The case houses a dial vacuum gauge indoors, keeps dust out and carries a terminal box on its back; 20,000 are needed a year. Measure from the dial's axis (y up) and the front rim. A 3 mm soft ring, 92 to 100.2 mm across, seals on the rim, and a bezel of 100.4 mm bore slips over the wall, held by three 3 mm tapping screws at 90°, 210° and 330°, 7.5 mm behind the rim. The works reach 47.5 mm from the axis and are already fixed to a 21 mm round stem that leaves downward, 25 mm behind the rim, so the case must go on from behind. A rubber plug, put in afterwards, shuts the wall in front of the stem, flush with the rim and ending 20 mm behind it. The stem's block has its rear face 34.5 mm behind the rim, with M4 threads at (0, -24.5) and (0, -33); their screw heads and washers, 3.6 mm tall, may not stand proud of the back. The box takes 2.9 mm screws at (±18.7, 37.2) and (18.7, -15.2), and a 10 mm grommet at (0, 4).

A round cup at 20,000 a year suits deep drawing, so the case is 0.8 mm DC01 steel, drawn, pierced and painted. At 100 mm outside it leaves 1.7 mm round the works.

The stem is already in place, so it enters by a slot open at the rim, 21.4 mm wide, with 0.2 mm each side. The slot's round end lies 35.7 mm behind the rim. With a depth of 39 mm and a 3.2 mm outside corner, the straight wall runs to 35.8 mm, so the slot just stays out of the corner. The rubber plug fills the slot in front of the stem and gives the soft ring an unbroken seat. But it ends 5 mm in front of the stem's axis, where the stem is 18.5 mm wide, so a gap of up to 1.5 mm stays open on each side of the stem, and 0.2 mm behind it. As drawn, the case therefore doesn't keep dust out: once the plug is in, a bead of silicone-free sealant must close the gap round the stem.

The back is pressed inward by 3.7 mm to meet the stem's block, and the same recess sinks the 3.6 mm screw heads. The corner's inside radius is 2.4 mm, three thicknesses, which draws without tearing. The wall's three 2.3 mm pilot holes are pierced after drawing, so they stay round and in place.

CAD program (CadQuery, mm):

```python
"""Case. The origin is on the dial's axis, 4.5 mm in front of the rim; seen from the front, x is right, y up and z toward the viewer."""

from math import radians, tan
import cadquery as cq

CASE_D, CASE_T, CASE_BACK, CASE_CORNER = 100, 0.8, -43.5, 3.2
BEZEL_T = 0.5
BEZEL_SCREWS = (90, 210, 330)
BEZEL_SCREW_Z = -12
CASE_PILOT = 2.3
COVER_T = 2
GASKET_T = 3
GASKET_SQUEEZE = 1
GASKET_Z = -BEZEL_T - COVER_T - GASKET_T
CASE_RIM = GASKET_Z + GASKET_SQUEEZE
STEM_Z = -29.5
SOCKET_D = 21
BLOCK_REAR = 9.5
SOCKET_SCREWS = [(0, -33), (0, -24.5)]
SOCKET_HOLE = 4.1
BOX_W = 45
BOX_H = 60
BOX_TOP = 41
BOX = cq.Location((0, BOX_TOP - BOX_H / 2, CASE_BACK), (0, 180, 0))
BOX_SCREWS = [(x * (BOX_W / 2 - 3.8), y * (BOX_H / 2 - 3.8)) for x, y in ((-1, 1), (1, 1), (-1, -1))]
GROMMET = (0, -7)
GROMMET_D = 10


def revolved(*points):
    """A round body from its half section: (r, z), or (r, z, corner radius)."""
    outline = [p[:2] for p in points]
    half = cq.Sketch().polygon(outline + outline[:1])
    for r, z, corner in (p for p in points if len(p) == 3):
        half = half.reset().vertices(cq.selectors.NearestToPointSelector((r, z, 0))).fillet(corner)
    return cq.Workplane("XZ").placeSketch(half.reset()).revolve(360, (0, 0, 0), (0, 1, 0))


def radial(angle, r, z):
    """A place on the housing's wall: z outward, y along the wall."""
    return cq.Location((0, 0, 0), (0, 0, 1), angle) * cq.Location((r, 0, z), (0, 1, 0), 90)


def case_form(inset):
    """The case as a solid, from outside (0) or inside (CASE_T), with the seat for the socket."""
    r, floor = CASE_D / 2 - inset, CASE_BACK + inset
    rise = STEM_Z - BLOCK_REAR - CASE_T - CASE_BACK
    top = 9 + inset * tan(radians(17))
    form = revolved((0, floor), (r, floor, CASE_CORNER - inset), (r, CASE_RIM), (0, CASE_RIM))
    seat = revolved(
        (0, -1), (top + 6, -1), (top + 6, 0), (top + 4.8, 0, 2.4 - inset), (top, rise, 1.6 + inset), (0, rise)
    )
    return form.cut(seat.translate((0, sum(y for _, y in SOCKET_SCREWS) / 2, floor)))


CASE_HOLES = [(p, SOCKET_HOLE) for p in SOCKET_SCREWS] + [
    ((BOX * cq.Location((x, y, 0))).toTuple()[0][:2], d)
    for (x, y), d in [(GROMMET, GROMMET_D), *[(p, 3.2) for p in BOX_SCREWS]]
]
SLOT_W = SOCKET_D + 0.4  # the stem enters by a slot from the rim

case = case_form(0).cut(case_form(CASE_T))
for (x, y), d in CASE_HOLES:
    case = case.cut(cq.Workplane("XY", origin=(x, y, CASE_BACK)).circle(d / 2).extrude(6, both=True))
for a in BEZEL_SCREWS:
    wall = cq.Plane(radial(a, CASE_D / 2, BEZEL_SCREW_Z))
    case = case.cut(cq.Workplane(wall).circle(CASE_PILOT / 2).extrude(2, both=True))
case = case.cut(
    cq.Workplane("XZ", origin=(0, -CASE_D / 2, 0))
    .slot2D(-2 * STEM_Z + SLOT_W, SLOT_W, 90)
    .extrude(3, both=True)
)

result = case
```
